Behind the release button of a tabletop box, a rocking latch needs a mount. This part holds the latch, its spring and its pin, and limits the button's stroke. Millimetres from the pin's axis; "behind" is away from the user.

- Mounting face: 4.6 above, facing down, with 2.9 screws from below at 23 to each side and 1.5 behind. Their heads are 5.5 across.
- Pin: steel, 3 x 36, must not creep out.
- Latch: hub 7.2 across and 27.2 long; arm 20 wide, down to 17 below; rocks 10°.
- Spring: 6 outside, 4.8 inside, axis 13 below, rear end 6.8 behind; up to 8 N.
- Button: two tails, each 6 wide and 3 high, centred 14 to each side and 13 below. They end 3.7 behind at rest and must stop after 2.2.
- A metal chamber wall stands 9 behind, flaring to 7 at the mounting face.
- 20,000 a year, fitted with a screwdriver.

Little room is left before the chamber wall, so the bracket is a thin box, open in front, above and below, that ends 8.8 mm behind the pin. Its upper rear is cut away where the wall flares. The loads are a finger's push and an 8 N spring, for which moulded ABS is enough.

Two ears, 2.7 mm thick, take the screws. The cheeks stand 28.3 mm apart and keep the latch central. Pads on them lengthen the pin's holes, which are 0.03 mm tight. The screws' heads then sit just outside the ends of the pin, so it cannot work its way out even if the fit loosens.

A 4.4 mm spigot on the back wall centres the spring. At the same height the cheeks are cut out for the button's tails: the cut's roof guides them with 0.2 mm of play, and its end, 5.9 mm behind the pin, stops them after 2.2 mm. The finger's force thus ends in the bracket and not in the latch.

CAD program (CadQuery, mm):

```python
"""Latch bracket."""

from math import radians, tan
import cadquery as cq

DEPTH = 280
SEAM = 116
TAPER = 4.5
WALL = 2.5
THIN = 2
DRAFT = 0.5
PIN_GRIP = 0.03
CHAMBER_D = 230
FLANGE = 106.5
LINER_T = 0.91
UNDER_FLANGE = FLANGE - LINER_T
CLEAR = 3.4
EAR_X, EAR_Y = 23, CHAMBER_D / 2 + 8.5
BUTTON_Z = 88
BUTTON_Y = -DEPTH / 2 + (SEAM - BUTTON_Z) * tan(radians(TAPER))
STROKE = 2.2
WING_T = 3
WING_BACK = 16.5
WING_PLAY = 0.2
LATCH_Y = -125
LATCH_Z = 101
LATCH_PIN = 3
LATCH_PIN_L = 36
EAR_T = 2.7
CHEEK = 14
SPRING_SEAT = 6.8
PUSH = BUTTON_Z - LATCH_Z
SPIGOT = 4.4


def rib(x, y, w, d, root, tip):
    """A block, w x d at its root, drafted toward its tip."""
    return cq.Workplane("XY", origin=(x, y, root)).rect(w, d).extrude(tip - root, taper=DRAFT)


def bracket_room():
    """The room for the latch, and that for the flare of the chamber wall."""
    top = UNDER_FLANGE - LATCH_Z
    latch = rib(0, SPRING_SEAT + 0.15 - 10, 2 * CHEEK + 0.3, 20, top, PUSH - 5)
    return latch.union(rib(0, SPRING_SEAT + 4, 40, 10, top, -0.5))


top, bottom, stop = UNDER_FLANGE - LATCH_Z, PUSH - 5, BUTTON_Y + WING_BACK + STROKE - LATCH_Y

ears = (
    cq.Workplane("XY", origin=(0, -EAR_Y - LATCH_Y, top))
    .slot2D(2 * EAR_X + 8, 8)
    .pushPoints([(-EAR_X, 0), (EAR_X, 0)])
    .circle(CLEAR / 2)
    .extrude(-EAR_T)
)
spigot = cq.Workplane("XZ", origin=(0, SPRING_SEAT + 1, PUSH)).circle(SPIGOT / 2).extrude(3)
pin = cq.Workplane("YZ").circle((LATCH_PIN - PIN_GRIP) / 2).extrude(EAR_X, both=True)

bracket = (
    rib(0, SPRING_SEAT + THIN - 7.5, 2 * (CHEEK + WALL), 15, top, bottom)
    .union(ears)
    .union(rib(0, 0.5, LATCH_PIN_L, 8, top, -3.5))  # pads for the pin; the screws' heads shut it in
    .cut(bracket_room())
    .cut(rib(0, stop - 10, 40, 20, bottom, PUSH + WING_T / 2 + WING_PLAY))  # guide and stop for the button's tails
    .union(spigot)
    .cut(pin)
)

result = bracket
```
